This is the middle of a wheel actuator's drum, between front housing and rear plate. Heights run from its rear end; the front housing sits at 36 mm.

- Front housing: spigot 83.96 mm, 1.5 long; six M3 screws on 92 mm, first at -5°, entering 5 mm.
- Chassis: six M4 screws on 92 mm, first at 14°, clamping the housing's rim against this part. They hold 53 Nm and 490 N radial by friction (0.15) and must never reach the rotor.
- Rear plate: spigot 88.46 mm, 3.5 long; six M2.5 screws on 93 mm, first at 20°, entering 5 mm; two 2.5 mm dowels on 93 mm at 95° and 215°.
- Rotor: 88 mm across, from 5.5 to 24.5 mm, inserted from the rear.
- Lead duct at 335°: two rails within 14.6 x 3 mm, centred 46.5 mm from the axis, 8.4 mm apart. Between them a wall shuts it toward the rotor from 5.5 to 23.5 mm; beyond the wall, at both ends, its five leads turn inward.
- Dry, -20 to 50 °C; 1,000 a year.

Threads are needed only at the two ends, so the shell is thick there and thin between. It is turned from 6061 tube, with both registers in one chucking so that the end pieces line up, then milled, tapped and anodised.

The front land is 8 mm long with an 84 mm bore, which leaves 2 mm of metal on each side of an M4 thread. The friction joint needs (53 / 0.046 + 490) / (0.15 x 6) = 1.8 kN a screw, and 6 mm of thread holds that. These holes end 0.9 mm short of the land's inner face, so a long screw bottoms before it meets the rotor.

The rear land is 5.5 mm long. Its 88.5 mm bore lets the 88 mm rotor through with 0.25 mm all round. Between the lands the wall is 1.5 mm, which saves mass and leaves 4.5 mm round the rotor.

A T-slot through both lands, 14.8 x 3.2 mm with an 8.6 mm mouth, guides the duct with 0.1 mm of play on each side.

The model, in OpenSCAD:

```openscad
// Shell.

$fn = 96;
BODY_FN = 360;
EPS = 0.01;

MOUNT_PITCH = 0.7;  // metric coarse thread
EDGE = 0.5;
SEAM = 0.15;
TIGHT = 0.02;
// a blind reamed hole is drilled so much smaller and deeper
REAM_STOCK = 0.2;
REAM_SHORT = 0.6;
BODY_D = 100;
SHELL_Z = 19;
FRONT_Z = 55;
RIM_PCD = 92;
RIM_HOLES = 6;
MOUNT_ANGLE = 14;
RIM_SCREW_ANGLE = -5;
MOUNT_M = 4;
RIM_SCREW_M = 3;
SHELL_L = FRONT_Z - SHELL_Z;
SHELL_WALL = 1.5;
FRONT_BORE = 84;
FRONT_LAND = 8;
MOUNT_L = 6;  // the mounting threads are blind
REAR_BORE = 88.5;
REAR_LAND = 5.5;
REAR_PCD = 93;
REAR_ANGLE = 20;
REAR_M = 2.5;
REAR_DOWEL_D = 2.5;
REAR_DOWEL_DEPTH = 4.2;
REAR_DOWEL_ANGLES = [95, 215];
// half way between the front threads
WAY_ANGLE = 335;
WAY_W = 8.6;
WAY_REACH = 8;
DUCT_R = 46.5;
DUCT_T = 3;
DUCT_W = 14.6;
DUCT_PLAY = 0.1;

SHELL_ROOM_D = BODY_D - 2 * SHELL_WALL;
SHELL_SECTION = [
    [REAR_BORE / 2, EDGE],
    [REAR_BORE / 2 + EDGE, 0],
    [BODY_D / 2 - SEAM, 0],
    [BODY_D / 2, SEAM],
    [BODY_D / 2, SHELL_L - SEAM],
    [BODY_D / 2 - SEAM, SHELL_L],
    [FRONT_BORE / 2 + EDGE, SHELL_L],
    [FRONT_BORE / 2, SHELL_L - EDGE],
    [FRONT_BORE / 2, SHELL_L - FRONT_LAND],
    [SHELL_ROOM_D / 2, SHELL_L - FRONT_LAND],
    [SHELL_ROOM_D / 2, REAR_LAND],
    [REAR_BORE / 2, REAR_LAND]
];

// Full-diameter depth of the tap drill under a blind thread.
function drilled_depth(pitch, thread_l) = thread_l + 1.6 * pitch;

// A flat-bottomed hole that runs down from z = 0.
module drilling(d, depth) {
    translate([0, 0, -depth])
        cylinder(d = d, h = depth + EPS);
}

module tapped(m, pitch, thread_l) {
    drilling(m, thread_l);
    drilling(m - pitch, drilled_depth(pitch, thread_l));
}

module reamed(d, depth) {
    drilling(d, depth);
    drilling(d - REAM_STOCK, depth + REAM_SHORT);
}

module polar(pcd, angles) {
    for (a = angles)
        rotate(a) translate([pcd / 2, 0, 0]) children();
}

module pattern(pcd, count, angle = 0) {
    polar(pcd, [for (k = [0 : count - 1]) angle + 360 * k / count])
        children();
}

module from_below() {
    mirror([0, 0, 1]) children();
}

module from_above(z) {
    translate([0, 0, z]) children();
}

// T-slot for the duct.
module lead_way() {
    slot_w = DUCT_W + 2 * DUCT_PLAY;
    slot_t = DUCT_T + 2 * DUCT_PLAY;
    rotate(WAY_ANGLE) translate([DUCT_R, 0]) {
        hull()
            for (s = [-1, 1])
                translate([0, s * (slot_w - slot_t) / 2]) circle(d = slot_t);
        translate([-WAY_REACH, -WAY_W / 2]) square([WAY_REACH, WAY_W]);
    }
}

difference() {
    rotate_extrude($fn = BODY_FN) polygon(SHELL_SECTION);

    from_above(SHELL_L) {
        pattern(RIM_PCD, RIM_HOLES, MOUNT_ANGLE)
            tapped(MOUNT_M, MOUNT_PITCH, MOUNT_L);
        pattern(RIM_PCD, RIM_HOLES, RIM_SCREW_ANGLE)
            drilling(RIM_SCREW_M, FRONT_LAND + EPS);
    }
    from_below() {
        // angles are seen from above
        pattern(REAR_PCD, RIM_HOLES, REAR_ANGLE)
            drilling(REAR_M, REAR_LAND + EPS);
        polar(REAR_PCD, REAR_DOWEL_ANGLES)
            reamed(REAR_DOWEL_D - TIGHT, REAR_DOWEL_DEPTH);
    }
    translate([0, 0, -EPS])
        linear_extrude(SHELL_L + 2 * EPS) lead_way();
}
```
